Bearing for the upper end of the worm shaft in a digit of a prosthetic hand. It guides the shaft and also takes the worm's end thrust in one direction.

Datum: the inner face of the bracket's limb, across the shaft's axis.
- Limb: aluminium, 4.55 mm thick, with a 5 mm reamed seat.
- Shaft: hardened steel, 3.46 mm.
- Worm: its end face stands 0.55 mm from the limb. It must keep about 0.05 mm of end play. The face is whole up to 5.5 mm across; beyond that the thread cuts into it.
- Thrust: up to 201 N standing still; less while turning at about 330 rpm for a second or so at a time.
- Grease at assembly only.
- It goes in from the gap between the limbs, 8.1 mm high.
- 1,750 pieces a year.

Thrust sets the form. A plain sleeve would leave the steel worm rubbing on aluminium, so I add a flange. It is 0.5 mm thick, which fills the 0.55 mm gap and leaves the 0.05 mm of end play. The worm's face bears on it between 3.5 and 5.5 mm, about 14 mm², so 201 N makes 14 MPa. Phosphor bronze carries that easily, and runs on little grease. A ball bearing with thrust capacity would not fit a 5 mm seat round this shaft.

The 3.5 mm bore gives the shaft 0.04 mm of play. The sleeve is 4.55 mm long, the full thickness of the limb, to keep the shaft upright. Its outside is 4.97 mm: the 0.03 mm is for adhesive, because a press fit would close the bore. A 0.2 mm lead-in helps it into the seat.

All faces are turned in one chucking, so that flange and bore are square to each other.

CAD program (OpenSCAD, mm):

```openscad
// Upper bush.

$fn = 96;

WORM_HALF = 3.5;
UPPER_JOURNAL = 3.5;
UPPER_SEAT = 5;
BUSH_FLANGE_D = 5.8;
BUSH_FLANGE = 0.5;
END_PLAY = 0.05;
BUSH_GAP = 0.03;
LIMB_IN = WORM_HALF + END_PLAY + BUSH_FLANGE;
UPPER_LIMB = 8.6;
BUSH_LEAD_IN = 0.2;


module bush(bore, seat, length) {
    r = (seat - BUSH_GAP) / 2;
    rotate_extrude()
        polygon([
            [bore / 2, -BUSH_FLANGE],
            [BUSH_FLANGE_D / 2, -BUSH_FLANGE],
            [BUSH_FLANGE_D / 2, 0],
            [r, 0],
            [r, length - BUSH_LEAD_IN],
            [r - BUSH_LEAD_IN, length],
            [bore / 2, length]
        ]);
}


bush(UPPER_JOURNAL, UPPER_SEAT, UPPER_LIMB - LIMB_IN);
```
